Upper half of a quadcopter's folding arm, holding one motor. Datum: hinge axis at x 0, floor at z 0; mm.

- Turns on a vertical post of 5.0; a collar above leaves room up to z 14.0.
- Its sides meet the body's stops, which are set for a beam 6.8 wide and bear 4.6 or more from the axis. Folded, to the left or the right, the beam lies under an edge of the body at z 14.05; it runs aslant, out to x 8.3 on the side next to the body and x 5.0 on the other.
- Motor: can 6.0 x 15, upright at x 20, z 7.5 to 22.5, held here against turning and pulling out.
- Lower half: joins at z 11.5; a 1.4 x 4 screw comes up at x 9 through 1.1 of its floor, where a recess of 3.2, its bottom at z 9.7, takes the screw's boss.
- Two 0.6 leads run from the motor to the body and must not touch the post.
- A pull-off guard grips round the motor mount at z 11.6 to 13.8, on a diameter of 8.2, and needs a shoulder above it.
- Loads: 15 N sideways at the motor against a stop; 0.12 N of lift.
- 400,000 a year.

Eye and motor bore have to stay parallel, or the rotor tilts. Moulded in ABS, both are formed by one core.

The motor is pressed into a 6.06 mm bore between six small ribs on a 5.9 mm circle. The ribs crush and take up the tolerance of the can. Outside, the mount is 8.2 mm for the guard, with an 8.8 mm head above it.

The beam is an open channel with 1.1 mm walls. At the stop it sees 15 x 15.4 = 231 N mm; even if this half took it alone, that is 15 MPa, and about 21 MPa beside the hub, where only the top is left.

A 7 mm hub round the 5.2 mm eye keeps the leads off the post, and they pass in the groove outside it. A rib ties the hub to the screw boss. That boss reaches below the joint face, into the lower half, so that the screw gets its length of thread in a thin arm.

The beam's top is plain from the eye to the round mark over the screw, because with the arm folded it lies under the edge at z 14.05. At z 13.9 it clears by 0.15, and by 0.05 when the arm is lifted to the collar. Pips only 0.2 high beside the hub would overlap the edge by 0.05, and by 0.15 with the arm lifted. The round mark, at z 14.05, stays 0.2 outside the edge.

CAD program (CadQuery, mm):

```python
"""Arm."""

import math
import cadquery as cq

ARM_LENGTH = 20  # hinge axis to rotor axis
SEAM = 11.5  # joint face of the arm's two halves
WALL = 1
DRAFT, PIN_DRAFT = 2, 0.6
LEAD_IN = 0.3
SCREW_L = 4
PILOT_D = 1.1
BOSS_D = 3.1
POST_D = 5
HINGE_PLAY = 0.2
EYE_R, EYE_HUB_D, LEAD_GAP = 4.3, 7, 0.8  # the leads run in a groove round the hub
ARM_W, ARM_H, ARM_WALL = 6.8, 2.4, 1.1  # height each side of the seam
ARM_TOP, ARM_BOTTOM = SEAM + ARM_H, SEAM - ARM_H
ARM_SCREW_X, ARM_MARK_D = 9, 3.8  # from the eye to this mark the top stays plain: folded, it lies under the body's edge
ARM_PAD_H = 0.5
POD_D, POD_HEAD_D, POD_TOP = 8.2, 8.8, 17.5  # the guard's collar sits on the neck, under the pod's head
GUSSET_W, GUSSET_OUT, GUSSET_H = 5, 5.4, 2.6  # between the pod and the beam
MOTOR_D = 6
MOTOR_GRIP, MOTOR_PLAY, CRUSH_R, CRUSH_RIBS = 0.1, 0.06, 0.2, 6  # the can is pressed between crush ribs in a bore with play


def pilot(depth):
    """A cored hole for a tapping screw, from z = 0 upward, with its draft."""
    mouth = PILOT_D / 2 + 0.02
    return cq.Solid.makeCone(mouth, drafted(mouth, depth), depth)


def drafted(radius, height):
    """What is left of a radius after so much height of draft."""
    return radius - height * math.tan(math.radians(PIN_DRAFT))


def arm_plan(inset=0.0):
    """The outline of the eye and the beam, or one so far inside it."""
    return (
        cq.Sketch()
        .circle(EYE_R - inset)
        .push([(ARM_LENGTH / 2, 0)])
        .rect(ARM_LENGTH, ARM_W - 2 * inset)
        .reset()
        .clean()
    )


def at(x, z):
    """A level workplane on the arm's middle line."""
    return cq.Workplane("XY", origin=(x, 0, z))


def make_arm():  # the hinge axis is z, the motor stands on +x
    gusset_x, eye_r = ARM_LENGTH - GUSSET_OUT, (POST_D + HINGE_PLAY) / 2
    wall_end = math.sqrt((EYE_HUB_D / 2 + LEAD_GAP) ** 2 - (ARM_W / 2 - ARM_WALL) ** 2)
    pod_seam, pod_neck = cq.Vector(ARM_LENGTH, 0, SEAM), cq.Vector(ARM_LENGTH, 0, ARM_TOP)

    arm = at(0, SEAM).placeSketch(arm_plan()).extrude(ARM_H)
    arm = arm.edges("|X").edges(">Z").chamfer(0.3)
    arm = arm.union(at(ARM_LENGTH, SEAM).circle(POD_D / 2).extrude(ARM_H))
    arm = arm.union(cq.Solid.makeCone(POD_HEAD_D / 2, POD_HEAD_D / 2 - 0.15, POD_TOP - ARM_TOP, pod_neck))
    arm = arm.faces(">Z").edges().fillet(0.4)

    gusset = cq.Sketch().rect(GUSSET_OUT, GUSSET_W).vertices("<X").fillet(0.8).reset()
    arm = arm.union(
        at(gusset_x + GUSSET_OUT / 2, ARM_TOP).placeSketch(gusset).extrude(GUSSET_H, taper=DRAFT)
    )
    arm = arm.union(at(ARM_SCREW_X, ARM_TOP).circle(ARM_MARK_D / 2).extrude(0.15))

    bore_r, depth = (MOTOR_D + MOTOR_PLAY) / 2, POD_TOP - SEAM
    arm = arm.cut(cq.Solid.makeCone(drafted(bore_r, -depth), bore_r, depth, pod_seam))
    arm = arm.union(
        at(ARM_LENGTH, SEAM)
        .polarArray((MOTOR_D - MOTOR_GRIP) / 2 + CRUSH_R, 0, 360, CRUSH_RIBS)
        .circle(CRUSH_R)
        .extrude(depth)
    )
    arm = arm.cut(cq.Solid.makeCone(MOTOR_D / 2 + 0.2, MOTOR_D / 2 - 0.1, 0.5, pod_seam))

    arm = arm.cut(at(0, SEAM).placeSketch(arm_plan(ARM_WALL)).extrude(ARM_H - ARM_WALL))  # the leads' channel
    arm = arm.cut(
        at(gusset_x + (GUSSET_OUT + WALL) / 2, SEAM)
        .rect(GUSSET_OUT - WALL, GUSSET_W - 2 * WALL)
        .extrude(ARM_H + GUSSET_H - WALL, taper=1)
    )
    arm = arm.cut(  # the walls end before the eye
        at(wall_end - 2 * EYE_R, SEAM).box(2 * EYE_R, 3 * EYE_R, ARM_H - ARM_WALL, centered=(False, True, False))
    )

    # the hub keeps the leads from the post, and a rib ties it to the screw's boss
    arm = arm.union(at(0, SEAM).circle(EYE_HUB_D / 2).extrude(ARM_H))
    arm = arm.union(at(0, SEAM).box(ARM_SCREW_X, 0.9 * WALL, ARM_H, centered=(False, True, False)))

    boss = cq.Vector(ARM_SCREW_X, 0, ARM_BOTTOM + ARM_WALL - ARM_PAD_H)
    arm = arm.union(cq.Solid.makeCone(BOSS_D / 2 - 0.04, BOSS_D / 2, 2 * (ARM_H - ARM_WALL) + ARM_PAD_H, boss))
    arm = arm.cut(pilot(SCREW_L - ARM_WALL + 0.5).moved(cq.Location(boss)))

    from_below = cq.Workplane(cq.Plane(origin=(0, 0, SEAM), xDir=(1, 0, 0), normal=(0, 0, -1)))
    return arm.copyWorkplane(from_below).cskHole(2 * eye_r, 2 * eye_r + LEAD_IN, 60)


result = make_arm()
```
